A steel wheel box stands through a notch in a robot's floor plate and needs feet to carry it there, one at each end wall. Take as datum the line where the end wall's outer face meets the plate's top, at the middle of the foot.

The wall is 2 mm mild steel and rises 75 mm above the plate. The plate has two M6 threads, 14 mm out from the wall and 56 mm apart. The box is pushed home against the notch to align its wheel before it is fixed, so the threads may lie up to 0.5 mm out of place. There is room for 98 mm along the wall; 29 mm out from it stands another bracket.

Each foot carries up to 310 N down and 240 N up. The place is indoors and dry. We use 1,200 a year.

An angle does this with one fold: one leg is welded to the wall and the other lies on the plate. I laser-cut it from 2 mm S235, the wall's own thickness and steel, which suits the weld. It is powder coated together with the box.

Both legs are 26 mm, which leaves 3 mm to the next bracket. The length of 86 mm puts 15 mm of metal beyond each screw's centre.

The upward load decides the thickness. It bends the lower leg over about 12 mm between wall and screws: 240 x 12/(86 x 2²/6) = 50 MPa. The 310 N downward goes straight into the plate.

The holes are 7.4 mm for M6. That gives 0.7 mm each way, enough for the 0.5 mm of scatter, so the notch and not the screws sets the wheel's direction.

The part in build123d (millimetres):

```python
"""Housing foot."""

from build123d import *

HEAVY = 2
SIDES = (1, -1)  # right, left
WIDE = {4: 5.2, 5: 6.2, 6: 7.4}  # clearance holes that take up the scatter of a weldment
FOOT_L, FOOT_LEG, FOOT_BOLT, FOOT_PITCH = 86, 26, 14, 56
CUT = Mode.SUBTRACT


def strip(corners, t, radii=None):
    """Section of a folded sheet: one face runs through the corners and the metal lies to its left. The inside radii are t, if not given."""
    face = [Vector(*c) for c in corners]
    ways = [(b - a).normalized() for a, b in zip(face, face[1:])]
    lefts = [Vector(-w.Y, w.X) for w in (ways[0], *ways, ways[-1])]
    back = [p + (m + n) * (t / (1 + m.dot(n))) for p, m, n in zip(face, lefts, lefts[1:])]
    with BuildSketch() as section:
        Polygon(*face, *back[::-1], align=None)
        for p, q, u, v, r in zip(face[1:], back[1:], ways, ways[1:], radii or [t] * len(face)):
            outside, inside = (p, q) if u.cross(v).Z > 0 else (q, p)
            fillet(section.vertices().sort_by_distance(inside)[0], r)
            fillet(section.vertices().sort_by_distance(outside)[0], r + t)
    return section.sketch


def dots(points, d):
    with BuildSketch() as pattern:
        with Locations(*points):
            Circle(d / 2)
    return pattern.sketch


length = FOOT_L
leg = FOOT_LEG
t = HEAVY
holes = [(s * FOOT_PITCH / 2, FOOT_BOLT) for s in SIDES]
d = WIDE[6]

with BuildPart() as bracket:
    extrude(Plane.YZ * strip([(0, leg), (0, 0), (leg, 0)], t), length / 2, both=True)
    extrude(dots(holes, d), t, mode=CUT)

result = bracket.part
```
